- Guards and holds two supply leads where they pass up through a notch in an aluminium plate, inside a servo's case.
- Leads: 3.6 mm outside, 30 A, with lugs already crimped on, so they must go in from the side.
- Datum: middle of the notch's floor; sizes in mm.
- Notch: 19 wide, floor corners of radius 2, open at the back; the plate is 5 thick and its rear edge lies 5.5 from the floor.
- Lead centres: 5.8 either side of the middle, 3.95 from the floor, in line with their terminals above.
- The case's removable back wall lies 8.5 from the floor.
- A tug from below must not reach the terminals. Warm air, some vibration. 100 a year.

Bare plate edges would chafe the insulation, and the leads need a grip as well. One piece of soft rubber does both: EPDM stands the warmth, and a flat outline can be laser-cut from 5 mm sheet, as thick as the plate.

The piece fills the notch, 19 mm wide with 2 mm corners, and is bonded in. It is 8 mm deep, so it stands past the plate's edge and stops 0.5 mm short of the back wall.

Each hole is 3.3 mm, 0.3 mm under the lead, so the rubber squeezes it and takes a tug. About 2 mm of rubber remains between hole and metal.

From each hole a 2 mm mouth runs out to the back. A lead is pushed in sideways, with its lug already on, and the narrower mouth keeps it there.

CAD program (CadQuery, mm):

```python
"""Lead comb. Origin: on its underside, midway between the leads."""

import cadquery as cq

MOTOR_Y = -6
PLATE_T = 5
CABLE_NOTCH = (-33, -14, 26.5)  # its sides in x, its floor in y
NOTCH_R = 2
SLEEVE_D = 46
TUBE_D = 4.6
COIL_R = (SLEEVE_D + TUBE_D) / 2
BOARD_T = 1.6
FILLER_GAP = 0.4
BRACKET_Y = MOTOR_Y + COIL_R + TUBE_D / 2 + FILLER_GAP
STANDOFF_H = 4
BOARD_Y = BRACKET_Y + STANDOFF_H
POWER_LEAD_D = 3.6
SUPPLY_H = 4
RING_LUG_T = 0.8
BARREL_D = 3.9
COMB_PITCH, COMB_GRIP, COMB_MOUTH, COMB_BACK = 11.6, 0.3, 2, 34.5
COMB_Y = BOARD_Y + BOARD_T + SUPPLY_H + RING_LUG_T - BARREL_D / 2

left, right, front = CABLE_NOTCH
depth = COMB_BACK - front

lead_slots = (
    cq.Workplane("XY")
    .rarray(COMB_PITCH, 1, 2, 1)
    .circle((POWER_LEAD_D - COMB_GRIP) / 2)
    .extrude(PLATE_T)
    .center(0, depth / 2)
    .rarray(COMB_PITCH, 1, 2, 1)
    .rect(COMB_MOUTH, depth)
    .extrude(PLATE_T)
)

comb = (
    cq.Workplane("XY", origin=(0, front - COMB_Y, 0))
    .box(right - left, depth, PLATE_T, centered=(True, False, False))
    .edges("|Z and <Y")
    .fillet(NOTCH_R)
    .cut(lead_slots)
)

result = comb
```
